- A pressure sensor on a circuit board tells a small drone its height. Gusts from the propellers and light upset it. This part shields it, yet must let slow changes of air pressure through.
- Datum: the board's top face. The sensor stands on it.
- The cover's flat underside is 7.8 mm above the board. The cover is fitted last and comes off for repairs.
- Along the craft, the nearest tall parts on the board are 6.9 mm from the sensor's centre on one side and 20.9 mm on the other. Across it, the walls are at least 9 mm away.
- No load from outside, and it must not press hard on the sensor.
- 100,000 a year.

Air has to pass slowly, so the foam must be open-celled. I take soft polyurethane, in black, because a pale foam would let light through to the sensor.

The block is 10 mm thick for a gap of 7.8 mm. At nominal size it is squeezed by 2.2 mm against the bare board, and by more on the sensor. Soft foam sheet varies by about 0.5 mm either way, so with a thin sheet the squeeze is still 1.7 mm. An 8 mm block would be squeezed by only 0.2 mm, and a thin one would stop 0.3 mm short of the board and leave gusts a path to the sensor. At some 3 kPa over 64 mm² the whole block presses with only about 0.2 N.

In plan it is 8 x 8 mm with 1 mm corner radii. That covers the sensor with a margin for hand placing, and stays 2.9 mm clear of the nearest tall part.

The adhesive goes on the cover's side. The open face then lies on the sensor, where glue would block its port, and the foam lifts away with the cover. A plain block with upright sides is cut from sheet in one stroke of a steel-rule die.

The model, in CadQuery:

```python
"""Barometer foam."""

import cadquery as cq

FOAM_R = 1
BAROMETER_PAD = (8, 8, 10)  # soft open-celled polyurethane, black; drawn free, and squeezed to 7.8 in place


def make_pad(long, wide, thick):
    return (
        cq.Workplane("XY")
        .rect(long, wide)
        .extrude(thick)
        .edges("|Z")
        .fillet(FOAM_R)
    )


result = make_pad(*BAROMETER_PAD)
```
